We need the back and both side walls of an outdoor electricity-meter box, 20,000 a year. Datum: middle of the width, underside, rear face of the back; x across, y up, z forward.

- Floor: 669.5 wide, welded between the walls. Roof: 673.5 wide inside, inner face at y 354.5, welded outside them.
- Cover flanges hang at x ±334.5 to ±336, from z 124.5 forward; the covers' inner face is at z 133. Rain must not enter there.
- Wall screws, M6: x ±311, y 28 and 326. The back stands at least 3.2 off the wall.
- M6 clinch studs in 6 mm holes: x ±165.5 and ±301.5, y 191; x ±38 and ±82, y 238; x -30, y 106; x -53 and 48, y 150.
- Optional conduit openings: 44, 50.5, 62.5 or 75.5 at x ±233.5, y 62; in each side 44, 50.5 or 75.5 at y 62, z 55.

The wall screws carry 15.5 kg plus 334 N, which hangs on one meter at x 233.5, z 184.5.

The back and sides are one U of 1.5 mm galvanised steel, so there is no seam at the rear corners. It is 673 wide and 353 high. The number of holes and knockouts, at this volume, pays for a progressive die.

Between z 116 and 119.5 each wall steps in by 2.5 mm. Its outer face is then at x 334, which leaves 0.5 mm under the cover's flange. Rain runs down the 5 mm groove between the step and the flange's edge, and the flange laps the wall by 7 mm.

Four round embosses, 16 mm across their flats, hold the back 4.5 mm off the wall. Each has a 7 mm hole. The load is 152 + 334 = 486 N, about 120 N a screw on average. The pair nearer the loaded meter takes more: 334 × 544.5 / 622 + 76 = 368 N, or 184 N a screw. The upper screw of that pair is also pulled from the wall, by (292 × 189 + 76 × 72) / 298 = about 200 N, with the box's own weight taken at half its depth. On an M6 screw's 20.1 mm² that is 10 N/mm² of tension and 9.2 N/mm² of shear, together √(10² + 3 × 9.2²) = about 19 N/mm², which it bears easily.

The conduit openings are concentric rings lanced through the sheet. Two ties hold each: 3 mm wide at the slug and 0.8 mm wider at every ring outward, so that the inner ones break first. The largest back rings lean 0.9 mm out of the back, and this sets the embosses' height: at 4 mm the rings would be 3.1 mm from the wall, just under the 3.2 asked. At 4.5 mm they stand 3.6 mm off.

The part in FreeCAD (millimetres):

```python
"""Shell. Back and sides, placed from the brief's datum."""

import math

import FreeCAD as App
import Part
from FreeCAD import Vector

WIDTH, HEIGHT, DEPTH = 673, 356, 130
T, R = 1.5, 1.5  # 16 gauge sheet and its inside bend radius
BEND = T + R
STEP, STEP_FROM, STEP_TO = 2.5, 116, 119.5  # the walls step in under the covers' flanges
SHELL_H = HEIGHT - BEND
METER_X = 233.5
METER_Y = 191
METERS = (-METER_X, METER_X)
MOUNTS = [(x, y) for x in (-311, 311) for y in (28, 326)]  # wall screws
MOUNT_D, MOUNT_H, MOUNT_HOLE = 16, 4.5, 7  # the height keeps the leaning rings of the back's knockouts 3.2 off the wall
KO_SET = 1.5  # degrees by which the halves of the rings lean out of the sheet
LANCE_W = 0.1  # a lanced cut has no width, and the paint seals it; it is drawn open
TIE_W, TIE_STEP = 3, 0.8  # two ties hold the slug, and wider ones each ring round it, so the inner ones break first
KO_LOAD = (75.5, 62.5, 50.5, 44)
KO_SIDE, KO_SIDE_Z, KO_Y = (75.5, 50.5, 44), 55, 62
BRIDGE_STUD_X = 68
LUG_X = 30  # from a lay-in lug's bolt to its cable
LINE_X = 60
LINE_Y = 235
RISER_X = -LUG_X
BOND_Y = 106
CROSS_Y = 150
BOND_XS = (-53, 48)
BRACE_STUD_X = 22
BRACE_STUD_Y = 3


def mirrored(half):
    """A path that is symmetric about its first coordinate, from its right half."""
    return [(-u, v) for u, v in reversed(half)] + half


WALL_X = (WIDTH - T) / 2
SHELL = mirrored([(WALL_X, T / 2), (WALL_X, STEP_FROM), (WALL_X - STEP, STEP_TO), (WALL_X - STEP, T + DEPTH)])
BRIDGE_STUDS = [(m + dx, METER_Y) for m in METERS for dx in (-BRIDGE_STUD_X, BRIDGE_STUD_X)]
BOND_STUDS = [(RISER_X, BOND_Y), *[(x, CROSS_Y) for x in BOND_XS]]
BRACE_STUDS = [(x + dx, LINE_Y + BRACE_STUD_Y) for x in (-LINE_X, LINE_X) for dx in (-BRACE_STUD_X, BRACE_STUD_X)]
SHELL_HOLES = BRIDGE_STUDS + BOND_STUDS + BRACE_STUDS
OVER = App.Rotation(Vector(1, 0, 0), 180)


def bent(path, t, r, width):
    """A strip bent along its middle line in XZ, centred on y = 0."""
    points = [Vector(u, -width / 2, v) for u, v in path]
    ways = [(b - a).normalize() for a, b in zip(points, points[1:])]
    normals = [Vector(-w.z, 0, w.x) for w in ways]
    radius = r + t / 2

    # points of the middle line with their normals: its ends, and the start, middle and end of each bend
    middle = [(points[0], normals[0])]
    for p, w0, w1, n0, n1 in zip(points[1:], ways, ways[1:], normals, normals[1:]):
        half = w0.getAngle(w1) / 2
        setback = radius * math.tan(half)
        inward = (w1 - w0).normalize()
        middle += [
            (p - w0 * setback, n0),
            (p + inward * (radius / math.cos(half) - radius), (n0 + n1).normalize()),
            (p + w1 * setback, n1),
        ]
    middle.append((points[-1], normals[-1]))

    # up one side of the strip and back down the other
    left = [p + n * (t / 2) for p, n in middle]
    right = [p - n * (t / 2) for p, n in reversed(middle)]
    edges = []
    for line, other in ((left, right), (right, left)):
        for i in range(0, len(line) - 2, 3):
            edges.append(Part.makeLine(line[i], line[i + 1]))
            edges.append(Part.Arc(line[i + 1], line[i + 2], line[i + 3]).toShape())
        edges.append(Part.makeLine(line[-2], line[-1]))
        edges.append(Part.makeLine(line[-1], other[0]))
    profile = Part.Face(Part.Wire(edges))
    return profile.extrude(Vector(0, width, 0))


def peg(d, h):
    """A cylinder that stands on z = 0."""
    return Part.makeCylinder(d / 2, h)


def through(d):
    """A cylinder that passes through the sheet."""
    return Part.makeCylinder(d / 2, 4 * T, Vector(0, 0, -2 * T))


def ties(sizes):
    """Each diameter of a knockout, and the width of the two ties that its cut leaves."""
    return [(d, TIE_W + TIE_STEP * k) for k, d in enumerate(sorted(sizes))][::-1]


def creases(sizes):
    """Diameter, distance from the line of the ties, and angle: of the rings' fold, and of that which lays the slug flat again."""
    root = ties(sizes)[0][1] / 2
    return [(sizes[0], root, -KO_SET), (sizes[-1], root + 2, KO_SET)][:len(sizes)]


def creased(d, folds):
    """A disc whose halves are bent along these folds."""
    knees = [root for _, root, _ in folds] + [d]
    under = mirrored([(y, sum(max(0, y - root) * math.tan(math.radians(angle)) for _, root, angle in folds)) for y in knees])
    outline = under + [(y, z + T) for y, z in reversed(under)]
    points = [Vector(-d, y, z) for y, z in outline]
    profile = Part.Face(Part.makePolygon(points + points[:1]))
    return profile.extrude(Vector(2 * d, 0, 0)).common(through(d))


def lance(d, tie):
    """The cut round a knockout, through the sheet from tie to tie."""
    ring = through(d + LANCE_W).cut(through(d - LANCE_W))
    return ring.cut(Part.makeBox(2 * d, tie, 4 * T, Vector(-d, -tie / 2, -2 * T)))


def knockout(sizes):
    """A disc of the sheet with concentric knockouts of these diameters, which twist out from the middle outward."""
    folds = creases(sizes)
    disc = peg(sizes[0] + T, T)
    for n, (d, _, _) in enumerate(folds, 1):
        disc = disc.cut(through(d)).fuse(creased(d, folds[:n]))
    for d, tie in ties(sizes):
        disc = disc.cut(lance(d, tie))
    return disc.removeSplitter()


def knocked_out(sheet, knockouts):
    """Lances knockouts (place, diameters) in the sheet."""
    for place, sizes in knockouts:
        matrix = place.toMatrix()
        sheet = sheet.cut(peg(sizes[0] + T, T).transformed(matrix))
        sheet = sheet.fuse(knockout(sizes).transformed(matrix))
    return sheet.removeSplitter()


def embossed(sheet, places, d, h, hole):
    """Raises pierced round embosses with walls at 45 degrees."""
    cone = Part.makeCone(d / 2 + h, d / 2, h)
    for place in places:
        matrix = place.toMatrix()
        sheet = sheet.fuse(cone.translated(Vector(0, 0, T)).transformed(matrix))
        sheet = sheet.cut(cone.transformed(matrix))
        sheet = sheet.cut(peg(hole, T + h).transformed(matrix))
    return sheet.removeSplitter()


shell = bent(SHELL, T, R, SHELL_H).translated(Vector(0, SHELL_H / 2, 0))
for x, y in SHELL_HOLES:
    shell = shell.cut(Part.makeCylinder(6 / 2, 3 * T, Vector(x, y, -T)))
quarter = App.Rotation(Vector(0, 0, 1), 90)
back = [(App.Placement(Vector(x, KO_Y, 0), quarter), KO_LOAD) for x in METERS]
sides = [
    (App.Placement(Vector(s * WIDTH / 2, KO_Y, KO_SIDE_Z), App.Rotation(Vector(0, 1, 0), -90 * s) * quarter), KO_SIDE)
    for s in (-1, 1)
]
part = knocked_out(shell, back + sides)

result = embossed(part, [App.Placement(Vector(x, y, T), OVER) for x, y in MOUNTS], MOUNT_D, MOUNT_H, MOUNT_HOLE)
Part.show(result)
```
